Pan and tilt of a robot's camera head each have a small stepper motor and a bought bronze wheel. This part drives the wheel, and must hold it still when the power is off.

Datum: the point on this part's axis that lies nearest the wheel's axis.
- Wheel: 48 teeth, module 1, right hand, throated for a mating pitch diameter of 12 mm, 8 mm wide.
- Two ball bearings, 10 × 22 × 6 mm, have their inner faces 25 mm either side of datum.
- Motor: 5 mm shaft with a flat, entering from one end to 11 mm from datum, 0.6 N m.
- Output: 4 N m rated, 8 N m peak, which is 332 N of thrust along the axis. 240 rpm.
- It runs in grease down to -20 °C, and is not to be replaced in the robot's life.
- Two per robot, 800 a year.

Holding without power decides the thread: a single start on 12 mm has a lead angle of 4.8°, small enough for friction to lock it at rest. Vibration still has to be tested.

It is turned from tempered 42CrMo4, and the thread is cut on the lathe with a form tool. Induction hardening and polishing protect the bronze. The journals are ground after hardening, slightly over 10 mm, so that the turning inner rings sit tight.

The thread is 20 mm long, more than twice the wheel's width. Beyond it the shaft drops to the 9.5 mm root for 4 mm, so the tool can run out. Collars of 14 mm, the same as the thread's outside, then carry the thrust into the bearings.

The motor's shaft enters a 5 mm bore, 22 mm deep, with 2 mm to spare. An M3 set screw in the thick collar bears on its flat, and no coupling is needed.

The model, in build123d:

```python
"""Worm. Single start, right hand, hardened and polished; it runs in synthetic worm gear grease, NLGI 1, for -40 C. The motor's shaft enters at -z."""

import math
from build123d import *

JOURNAL_PRESS = 0.01
MODULE = 1
WORM_D = 12
WORM_L = 20
LEAD = math.pi * MODULE
WORM_JOURNAL = 10
WORM_BEARING_W = 6
WORM_COLLAR_D = 14
CHEEK_Y = 25
BASE = (Align.CENTER, Align.CENTER, Align.MIN)
Y = Vector(0, 1, 0)
SIDES = (1, -1)


def drill(points, way, d, depth):
    with Locations(*[Plane(point, z_dir=way) for point in points]):
        Cylinder(d / 2, depth, align=BASE, mode=Mode.SUBTRACT)


def outline(points, plane=Plane.XY, radius=0):
    with BuildSketch(plane) as sketch:
        add(Face(Wire.make_polygon(points)))
        if radius:
            fillet(sketch.vertices(), radius)
    return sketch.sketch


def turned(profile):
    """The half section of a round piece, from (radius, z) points."""
    return outline(profile, Plane.XZ)


root, tip, collar, journal, end = WORM_D / 2 - 1.25 * MODULE, WORM_D / 2 + MODULE, WORM_COLLAR_D / 2, (WORM_JOURNAL + JOURNAL_PRESS) / 2, CHEEK_Y + WORM_BEARING_W
half = [(root, WORM_L / 2), (root, WORM_L / 2 + 4), (collar, WORM_L / 2 + 4), (collar, CHEEK_Y - 0.3), (collar - 0.3, CHEEK_Y), (journal, CHEEK_Y), (journal, end - 0.5), (journal - 0.5, end)]
section = turned([(0, -end + 22), (2.5, -end + 22), (2.5, -end), *[(r, -z) for r, z in half[::-1]], (tip, -WORM_L / 2), (tip, WORM_L / 2), *half, (0, end)])
gap = [(r, LEAD / 4 + (r - WORM_D / 2) * math.tan(math.radians(20))) for r in (root + 0.01, tip + 0.2)]
groove = outline([(r, side * w) for side in SIDES for r, w in gap[::side]], Plane.XZ)
turn = sweep(groove, Helix(LEAD, LEAD, WORM_D / 2), is_frenet=True)
with BuildPart() as worm:
    revolve(section, Axis.Z)
    for k in range(-4, 4):
        add(Pos(0, 0, k * LEAD) * turn, mode=Mode.SUBTRACT)
    drill([(0, collar, 5 - CHEEK_Y)], -Y, 3, collar)

result = worm.part
```
